Sound lining for the service door of a compressor cabinet, 800 a year. The door is opened for every oil and filter change and swings through 180°.

x is measured from the cabinet's middle, z from the floor. The skin is free from x −642 to 179 and from z 132 to 1530. The frame's front plane lies 20.5 mm behind it. On the skin are:
- two upright stiffeners, at x −270 and 99, each 78 wide, from z 165 to 1235;
- a latch at x 113, z 1260, which works a locking rod that runs down at x 99 to z 165;
- an interlock magnet at x −270, from z 1473.5 up;
- an earth stud at x −570, z 300, with a strap that leads down to the base and moves with the door.

All of these must stay free, and the latch must be reachable. The lining should go on as one piece. Air in the room is at 5 to 40 °C.

One piece has to cover a door that is crossed by stiffeners, lock and earth strap. I cut it from foam sheet and glue it on; the outline takes all the openings, so no second operation is needed.

It is 20 mm thick, which keeps it 0.5 mm in front of the frame's plane when the door is shut.

Every cut-out is open at the bottom. A band 232 mm high, from z 1236 to 1468, joins what remains and ends 5.5 mm under the magnet.
- The middle slot is 80 mm wide, 1 mm more than the stiffener on each side.
- On the lock's side the foam stops at x 44 up to z 1295. That frees latch, rod and second stiffener together, with 16 mm beside the stiffener.
- The lower hinge-side corner is left out up to z 330 and across to x −500, so the strap can move without rubbing on the foam.

The model, in build123d:

```python
"""Door foam."""

import math
from build123d import *

RIGHT = (1, 0, 0)
FRONT = (0, 1, 0)
REAR = (0, -1, 0)
UP = (0, 0, 1)
DOWN = (0, 0, -1)
CUT = Mode.SUBTRACT


def seat(point, out=UP, toward=None):
    """A place whose z points along out and whose x points toward."""
    return Plane(origin=point, z_dir=out, x_dir=toward).location


LENGTH = 1290
WIDTH = 830
HALF_L, HALF_W = LENGTH / 2, WIDTH / 2
SHEET = 1.5
FOAM = 20
DECK_Z = 127
END_X = HALF_L - SHEET  # outer faces of the end panels
POST = 30
LIP_X = END_X - POST
RAIL_Z = 1488
PANEL_Z0 = DECK_Z + 3
PARTITION_Y = 215
CUBICLE_X = 183
CUBICLE_Y = PARTITION_Y + SHEET
LATCH_XS = (230, 113)
LATCH_Z = 1260
CRANK = 14
ROD_XS = (LATCH_XS[0] + CRANK, LATCH_XS[1] - CRANK)
DOOR_HAT, DOOR_HAT_ZS = (50, 13, 78), (165, 1235)  # closed stiffeners on the doors' skins: crown, depth, over the brims
HAT_XS = {"Cubicle door": ROD_XS[:1], "Service door": (ROD_XS[1], -270)}
CONTROLLER_AT = (416, 1262)
BEZEL_STUD_AT = (-89, -94)
EARTH_STUDS = {  # strap end: the sheet that it is clinched into, its place with x along the wire
    "cubicle door": ("Cubicle door-1", seat((CONTROLLER_AT[0] - BEZEL_STUD_AT[0], HALF_W - SHEET, CONTROLLER_AT[1] + BEZEL_STUD_AT[1]), REAR, DOWN)),
    "partition": ("Partition-1", seat((595, CUBICLE_Y, 220), FRONT, DOWN)),
    "cubicle deck": ("Base-1", seat((595, 330, DECK_Z), UP, REAR)),
    "service door": ("Service door-1", seat((-570, HALF_W - SHEET, 300), REAR, DOWN)),
    "service deck": ("Base-1", seat((-560, 280, DECK_Z), UP, FRONT)),
    "main": ("Base-1", seat((560, 330, DECK_Z), UP, REAR)),
}


def across(axis, at=0):
    """The sketch plane at that height, and the way in which heights rise."""
    if isinstance(axis, Plane):
        return axis.offset(at), axis.z_dir
    plane, way = {"x": (Plane.YZ, RIGHT), "y": (Plane.XZ, FRONT), "z": (Plane.XY, UP)}[axis]
    return Plane(origin=Vector(way) * at, x_dir=plane.x_dir, z_dir=plane.z_dir), Vector(way)


def rounded_path(points, radii, close=False):
    """Straight lines through the points, with a tangent arc at each corner that has a radius. A negative one is a chamfer."""
    points, stations = [Vector(p) for p in points], []
    for k, (corner, radius) in enumerate(zip(points, radii)):
        if not radius or not close and k in (0, len(points) - 1):
            stations.append((corner,))
            continue
        back, on = (points[k - 1] - corner).normalized(), (points[(k + 1) % len(points)] - corner).normalized()
        if radius < 0:
            stations += [(corner - back * radius,), (corner - on * radius,)]
            continue
        half = math.radians(back.get_angle(on)) / 2
        crown = corner + (back + on).normalized() * (radius / math.sin(half) - radius)
        stations.append((corner + back * (radius / math.tan(half)), crown, corner + on * (radius / math.tan(half))))
    edges = []
    for k, here in enumerate(stations):
        if len(here) == 3:
            edges.append(Edge.make_three_point_arc(*here))
        there = stations[(k + 1) % len(stations)]
        if (close or k + 1 < len(stations)) and (there[0] - here[-1]).length > 1e-6:
            edges.append(Edge.make_line(here[-1], there[0]))
    return Wire(edges)


def outline_face(outline):
    """A face from corners (u, v) or (u, v, radius)."""
    return Face(rounded_path([p[:2] for p in outline], [p[2] if len(p) > 2 else 0 for p in outline], close=True))


def rect(u0, u1, v0, v1, radius=0):
    return [(u0, v0, radius), (u1, v0, radius), (u1, v1, radius), (u0, v1, radius)]


def prism(axis, outline, start, end, mode=Mode.ADD):
    plane, way = across(axis, start)
    extrude(plane * outline_face(outline), amount=end - start, dir=way, mode=mode)


stud, middle, brim = EARTH_STUDS["service door"][1].position, HAT_XS["Service door"][1], DOOR_HAT[2] / 2 + 1
with BuildPart() as foam:
    through = (HALF_W - SHEET - FOAM, HALF_W - SHEET)
    prism("y", rect(5 - LIP_X, CUBICLE_X - 15, PANEL_Z0 + 10, RAIL_Z - 20), *through)
    prism("y", rect(ROD_XS[1] - 55, CUBICLE_X, DECK_Z, LATCH_Z + 35), *through, CUT)  # for the lock
    prism("y", rect(middle - brim, middle + brim, DECK_Z, DOOR_HAT_ZS[1] + 1), *through, CUT)
    prism("y", rect(-LIP_X, stud.X + 70, DECK_Z, stud.Z + 30), *through, CUT)  # for the earth strap

result = foam.part
```
